We need 100,000 a year of the compound gear that drives the output wheel of an RC steering servo. It turns in grease on a fixed 1.5 mm pin; with heights from its underside, a 10-tooth pinion (module 0.45, 25 degrees, shift +0.2) drives it at 9.0 mm centres from 4.85 to 8.25 mm at 3 to 1, and on the opposite side, at 11.1 mm, it drives a 27-tooth wheel (module 0.6, 25 degrees, shift -0.2) from -0.6 to 4.9 mm at 2.7 to 1, against 0.58 N m on that wheel at stall, which the control board cuts to a third after 2 s. The wheel's hub, 7.6 mm across, continues above it, the pin's upper boss is 3.8 mm across and comes down to 6.6 mm, and the roof is at 8.5 mm.

This gear's pinion takes a large force for its size: 0.58 / 0.0081 = 72 N on 10 teeth. Over module 0.6 and 4.9 mm of contact that is 24 N/mm². The tooth's form makes it 1.6 times as much in the root, 39 N/mm², when one tooth carries it all, and the notch there brings the peak to about 65. Moist PA6 yields at about 45 at room temperature: for the 2 s of a stall the 39 stays just below that, and only the surface of the notch gives way; the third that lasts gives a peak of 22. Warm PA6 yields at less, so repeated stalls in a warm servo must still be tried on moulded gears. Harder blows must be taken by a sprung coupling in the car's linkage. The +0.2 shift thickens the teeth, and 1.67 mm of rim lies between their roots and the 1.53 mm bore.

The 30-tooth wheel sits above the output wheel, from 5.15 to 8.25 mm. Its tip radius of 7.09 mm passes the output hub with 0.2 mm.

The pin's boss comes down inside the wheel's height, so the top is a cup 9.4 mm wide and 1.8 mm deep. Its floor is 0.15 mm under the boss, and 1.4 mm of rim remains under the teeth. The cup also hides the stubs of the three moulding gates, on its floor outside the boss. The bore is 6.45 mm long, which keeps the gear upright.

The part in CadQuery (millimetres):

```python
"""Gear 3."""

import math
import cadquery as cq

ROOT_R = 0.4
LEAD_IN = 0.3
FINE_LEAD_IN = 0.15
PIN_PLAY = 0.03
STAGE_GAP = 0.25


class Mesh:
    def __init__(self, module, pinion, wheel, shift, angle, thinning):
        self.module, self.pinion, self.wheel = module, pinion, wheel
        self.shift, self.angle, self.thinning = shift, angle, thinning


MESH_3 = Mesh(0.45, 10, 30, 0.2, 25, 0.07)
MESH_4 = Mesh(0.6, 10, 27, 0.2, 25, 0.08)
ADDENDUM, TIP_CLEARANCE, ROOT_RISE = 0.95, 0.2, 0.35  # in modules, like the thinning, which the pinion's tooth gives to the wheel's
BACKLASH = 0.04  # the play of the bearings adds as much again
PIN_D = 1.5
WHEEL_1_W, WHEEL_2_W, WHEEL_3_W, WHEEL_4_W = 0.9, 1.45, 3.1, 4.9
GEAR_1_Z = 24.7
GEAR_2_Z = GEAR_1_Z + WHEEL_1_W + STAGE_GAP
GEAR_3_Z = GEAR_2_Z + WHEEL_2_W + STAGE_GAP
WHEEL_3_Z = GEAR_3_Z + WHEEL_4_W + STAGE_GAP
TRAIN_TOP = WHEEL_3_Z + WHEEL_3_W
CUP_D, CUP_DEPTH = 9.4, 1.8  # in gear 3, for the cover's boss round the middle pin


def tip_radius(mesh, wheel):
    return mesh.module * (ADDENDUM + (mesh.wheel / 2 - mesh.shift if wheel else mesh.pinion / 2 + mesh.shift))


def polar(radius, angle):
    return radius * math.cos(angle), radius * math.sin(angle)


def toothed(mesh, wheel, facing=0, z=0):
    """Involute outline with round roots. A pinion turns a tooth, a wheel a gap, toward the angle facing."""
    teeth, shift = (mesh.wheel, -mesh.shift) if wheel else (mesh.pinion, mesh.shift)
    alpha, step = math.radians(mesh.angle), 2 * math.pi / teeth
    base, tip = mesh.module * teeth / 2 * math.cos(alpha), tip_radius(mesh, wheel)
    root = tip - (2 * ADDENDUM + TIP_CLEARANCE) * mesh.module
    foot = root + ROOT_RISE * mesh.module
    thickness = math.pi / 2 + 2 * shift * math.tan(alpha) - (BACKLASH / mesh.module - mesh.thinning if wheel else mesh.thinning)

    def half_angle(radius):
        roll = math.acos(min(base / radius, 1))
        return thickness / teeth + math.tan(alpha) - alpha - math.tan(roll) + roll

    start = max(base, foot)
    radii = [start + (tip - start) * share for share in (0, 0.15, 0.4, 0.7, 1)]
    first = math.radians(facing) + wheel / 2 * step
    outline = cq.Workplane("XY", origin=(0, 0, z)).moveTo(*polar(foot, first - half_angle(foot)))
    for k in range(teeth):
        middle = first + k * step
        rising = [polar(r, middle - half_angle(r)) for r in radii]
        falling = [polar(r, middle + half_angle(r)) for r in reversed(radii)]
        if foot < base:
            outline = outline.lineTo(*rising[0])
        outline = (
            outline.spline(rising[1:], includeCurrent=True)
            .threePointArc(polar(tip, middle), falling[0])
            .spline(falling[1:], includeCurrent=True)
        )
        if foot < base:
            outline = outline.lineTo(*polar(foot, middle + half_angle(foot)))
        outline = outline.threePointArc(polar(root, middle + step / 2), polar(foot, middle + step - half_angle(foot)))
    return outline.close()


def section(*corners):
    """Half section of a round feature about z, from (radius, z) corners."""
    return cq.Workplane("XZ").polyline(corners).close()


def bore(diameter, mouth, floor, lead_in=LEAD_IN):
    """Round hole from z = mouth to z = floor, with a lead-in at its mouth."""
    r, way = diameter / 2, math.copysign(1, floor - mouth)
    corners = [(0, mouth), (r + lead_in, mouth), (r, mouth + way * lead_in), (r, floor), (0, floor)]
    return section(*corners).revolve(360, (0, 0, 0), (0, 1, 0))


wheel_z, height = WHEEL_3_Z - GEAR_3_Z, TRAIN_TOP - GEAR_3_Z
floor = height - CUP_DEPTH
cup = (
    section((0, floor), (CUP_D / 2 - 0.1, floor), (CUP_D / 2, height), (0, height))
    .revolve(360, (0, 0, 0), (0, 1, 0))
    .faces("<Z")
    .edges()
    .fillet(ROOT_R)
)

result = (
    toothed(MESH_4, False)
    .extrude(wheel_z)
    .union(toothed(MESH_3, True, 180, wheel_z).extrude(WHEEL_3_W))
    .cut(cup)
    .cut(bore(PIN_D + PIN_PLAY, 0, floor, FINE_LEAD_IN))
)
```
